- Datum: the axis on which a prosthetic thumb swings across the palm; z up the axis from the middle of the drive's wheel, y to the back of the hand, x toward the little finger.
- Job: carry the thumb module from −90° to +5°.
- Below: a driven 4 mm spigot, z = 6.05 to 10.6, with a 1.5 mm cross pin at z = 8.3. A nut ends at z = 6.0. Up to z = 9 a cover leaves 5.1 mm of radius.
- Above: a fixed 3 mm pivot in a flanged bush (seat 4.5 mm, flange face z = 42.7), and a 12 × 2 mm ring magnet. The ceiling is at z = 45.
- Thumb seat: a plane through y = 8.6, z = 32, facing the palm and tilted 10° to the axis. It takes a 14.5 × 14 mm block (8 mm up from there, 6 mm down), a 5.5 × 9 × 2 mm tenon, an M3 screw from behind and a two-pole socket, whose leads must leave near the axis.
- A circuit board lies 6.2 mm behind the seat, from x = 4.5 on.
- A fixed motor of 10 mm diameter lies behind the hub, parallel to x, from x = 3.5 on. Its axis is at y = 10.4, z = 11.8, and its top at z = 16.8.
- The opened thumb reaches back to a line from y = −0.1, z = 20.9 to y = −4.4, z = 10.2.
- Stop at +6°: a fixed face at x = −9, y = 5 to 10, z = 40 to 44.
- Load: 314 N on the thumb, 12 N m at the seat.
- 300 a year.

The thumb's pull tips the seat with 12 N m, so the carrier is held at both ends of its axis and not by the spigot alone. It is a crank milled from 7075-T6: a hub of 8.8 mm diameter below, an arm 14.5 mm wide behind the thumb, and a top that reaches forward again over the axis to the upper bush.

The arm is 4.8 mm thick and passes the circuit board by 1.3 mm at the closest. Square corners would swing to within about 0.1 mm of the board, so the back is coned about the axis, from 16.8 mm radius at z = 18 to 11.2 mm at the top.

The seat leans 10° to the axis and is cut on an angle plate. A shallow mortise takes the thumb's tenon and keeps it from turning on its single screw. The socket's leads run in a groove and down a well, and leave the crank near the axis, where they flex least.

A heel on the arm is cut at 6°, so it meets the stop flat and not on an edge.

The part in CadQuery (millimetres):

```python
"""Thumb carrier. About the rotator's axis, from the middle of its wheel."""

import math
import cadquery as cq

LEAD_IN = 0.3


def polar(r, angle, about=(0, 0)):
    return about[0] + r * math.cos(math.radians(angle)), about[1] + r * math.sin(math.radians(angle))


CROSS_PIN_D = 1.5
THUMB_Y = -19
THUMB_X, THUMB_Z = -16.5, 89.5
BUSH_D = 4.5
BLOCK_HALF = 7.25
BLOCK_H = 24
TENON_W = 5.5
TENON_Y0 = -4
TENON_Y1 = 5
THUMB_TENON_L = 2
FEED_HOLE_D = 3
CONTACT_X = 4.85
CONTACT_W = 2.5
CONTACT_L = 5
SOCKET_H = 4
THUMB_SOCKET_RISE = 2
ROTATOR_AT = (THUMB_X, -9, 59.5)
ROTATOR_LEAN = 10
ROTATOR_RANGE = (-90, 5)
ROTATOR = cq.Location(ROTATOR_AT, (1, 0, 0), -ROTATOR_LEAN)
SPIGOT_END_D = 4
SPIGOT_TOP = 10.6
HUB_R = 4.4
HUB_Z = 6.05
CROSS_PIN_Z = 8.3
CRANK_Z = 17.3
ARM_Z = 40.3
CARRIER_TOP = 43.8
CARRIER_SEAT_Y, CARRIER_T, CARRIER_SHOULDER = THUMB_Y + BLOCK_H, 4.8, 25
CARRIER_SWEEP = [(16.8, 18), (11.2, CARRIER_TOP)]  # radius and height of its coned back, which passes the main board by 1.3 and its unclipped pins by 1
FEED_KNEE, FEED_WELL, FEED_WELL_D, FEED_EXIT_Z = (CONTACT_X, 4.5), (-1.5, 11), 4, -22
CRANK_FRONT = [(-HUB_R, HUB_Z), (-HUB_R, 9.4), (-3.4, 9.7), (2.3, 23.6, 1.5)]
RING_D = 12
RING_Z = CARRIER_TOP - 1.1
HORN_X1 = -9
HEEL_FRONT, HEEL_ANGLE = 4, ROTATOR_RANGE[1] + 1

THUMB_SEAT = ROTATOR.inverse * cq.Location(cq.Plane((THUMB_X, THUMB_Y, THUMB_Z), (-1, 0, 0), (0, -1, 0)))  # the thumb's pivot on the carrier


def seated(tool):
    """Moves a tool drawn about the thumb's pivot to its place on the carrier."""
    return cq.Workplane(obj=tool.val().moved(THUMB_SEAT))


def upright(depth, height):
    """The place at that height along the axis, `depth` behind the thumb's seat."""
    lean = math.radians(ROTATOR_LEAN)
    return (CARRIER_SEAT_Y + depth - ROTATOR_AT[1] - height * math.sin(lean)) / math.cos(lean), height


side = [*CRANK_FRONT, upright(0, CARRIER_SHOULDER), upright(0, ARM_Z), (-BLOCK_HALF, ARM_Z), (-BLOCK_HALF, CARRIER_TOP), (*upright(CARRIER_T, CARRIER_TOP), 2),
        (*upright(CARRIER_T, 22), 3), (11, CRANK_Z, 3), (HUB_R, CRANK_Z), (HUB_R, HUB_Z)]
heel = [polar(-BLOCK_HALF, HEEL_ANGLE), (HORN_X1, HEEL_FRONT), (HORN_X1, 12), (-BLOCK_HALF, 12)]
seat_back = -BLOCK_H - CARRIER_T
back = seat_back - 1

# Hub and arm, as seen from the front
carrier = cq.Workplane("XY", origin=(0, 0, HUB_Z)).circle(HUB_R).extrude(CRANK_Z - HUB_Z)
front = (
    cq.Workplane("XZ", origin=(0, 20, 0))
    .polyline([(-HUB_R, CRANK_Z), (HUB_R, CRANK_Z), (HUB_R, 21), (BLOCK_HALF, CARRIER_SHOULDER), (BLOCK_HALF, CARRIER_TOP), (-BLOCK_HALF, CARRIER_TOP),
               (-BLOCK_HALF, CARRIER_SHOULDER), (-HUB_R, 21)])
    .close()
    .extrude(28)
)
carrier = carrier.union(front)

# The crank, as seen from the side; a corner's third number is its radius
crank = cq.Workplane("YZ").polyline([c[:2] for c in side]).close().extrude(8, both=True)
for y, z, r in [c for c in side if len(c) == 3]:
    crank = crank.edges(cq.selectors.NearestToPointSelector((0, y, z))).fillet(r)
carrier = carrier.intersect(crank)

# Rounded front corners
plan = (
    cq.Workplane("XY", origin=(0, 0, HUB_Z))
    .moveTo(0, (20 - 5.5) / 2)
    .rect(2 * BLOCK_HALF, 20 + 5.5)
    .extrude(CARRIER_TOP - HUB_Z)
    .edges("|Z and <Y")
    .fillet(5.5)
)
carrier = carrier.intersect(plan)

# Heel
carrier = carrier.union(
    cq.Workplane("XY", origin=(0, 0, ARM_Z))
    .polyline(heel)
    .close()
    .extrude(CARRIER_TOP - ARM_Z)
    .rotate((0, 0, 0), (0, 0, 1), -HEEL_ANGLE)
)

# Coned back
carrier = carrier.intersect(
    cq.Workplane("XZ")
    .polyline([(0, HUB_Z), (CARRIER_SWEEP[0][0], HUB_Z), *CARRIER_SWEEP, (0, CARRIER_TOP)])
    .close()
    .revolve(360, (0, 0), (0, 1))
)

# Tenon's mortise, contact socket and the channel for its leads
tenon = (
    cq.Workplane("XY", origin=(0, (TENON_Y0 + TENON_Y1) / 2, -BLOCK_H))
    .slot2D(TENON_Y1 - TENON_Y0, TENON_W, 90)
    .extrude(-THUMB_TENON_L - 0.2)
)
contact = cq.Workplane("XY", origin=(CONTACT_X, 0, back)).slot2D(CONTACT_L, CONTACT_W, 90).extrude(-BLOCK_H - back)
carrier = carrier.cut(seated(tenon)).cut(seated(contact))
for a, b in (((CONTACT_X, 0), FEED_KNEE), (FEED_KNEE, FEED_WELL)):
    feed = (
        cq.Workplane("XY", origin=((a[0] + b[0]) / 2, (a[1] + b[1]) / 2, back))
        .slot2D(math.dist(a, b) + CONTACT_W, CONTACT_W, math.degrees(math.atan2(b[1] - a[1], b[0] - a[0])))
        .extrude(THUMB_SOCKET_RISE - BLOCK_H - SOCKET_H - back)
    )
    carrier = carrier.cut(seated(feed))

# Ring's recess
carrier = carrier.cut(cq.Workplane("XY", origin=(0, 0, RING_Z)).circle(RING_D / 2 + 0.1).extrude(CARRIER_TOP - RING_Z))

# Reamed hole for the spigot, with its pilot drill's point
spigot_r, pilot_r = SPIGOT_END_D / 2, SPIGOT_END_D / 2 - 0.1
depth = SPIGOT_TOP - HUB_Z + 0.3
spigot = (
    cq.Workplane("XZ", origin=(0, 0, HUB_Z))
    .polyline([(0, 0), (spigot_r + 0.25, 0), (spigot_r, 0.25), (spigot_r, depth), (pilot_r, depth), (pilot_r, depth + 0.6),
               (0, depth + 0.6 + pilot_r * math.tan(math.radians(20)))])
    .close()
    .revolve(360, (0, 0), (0, 1))
)
bush = cq.Workplane("XY", origin=(0, 0, ARM_Z)).circle(BUSH_D / 2).extrude(RING_Z - ARM_Z)
cross_pin = cq.Workplane("YZ", origin=(0, 0, CROSS_PIN_Z)).circle(CROSS_PIN_D / 2).extrude(HUB_R, both=True)
carrier = carrier.cut(spigot).cut(bush).cut(cross_pin)

# The thumb screw's hole, and the well and the spot-faced way out for the socket's leads
screw = (
    cq.Workplane("XZ", origin=(0, 0.5, seat_back))
    .polyline([(0, 0), (3.4, 0), (1.6, 1.8), (1.6, 2.7), (0, 2.7)])
    .close()
    .revolve(360, (0, 0), (0, 1))
)
well = cq.Workplane("XY", origin=(*FEED_WELL, seat_back)).circle(FEED_WELL_D / 2).extrude(FEED_EXIT_Z + FEED_WELL_D / 2 - seat_back)
spot_face = (
    cq.Workplane("YZ", origin=(BLOCK_HALF, FEED_WELL[1], FEED_EXIT_Z))
    .circle(FEED_WELL_D / 2)
    .extrude(-(BLOCK_HALF - HUB_R + LEAD_IN))
)
way_out = (
    cq.Workplane("YZ", origin=(HUB_R - LEAD_IN, FEED_WELL[1], FEED_EXIT_Z))
    .circle(FEED_HOLE_D / 2)
    .extrude(-(HUB_R - LEAD_IN - FEED_WELL[0]))
)
for tool in (screw, well, spot_face, way_out):
    carrier = carrier.cut(seated(tool))

result = carrier
```
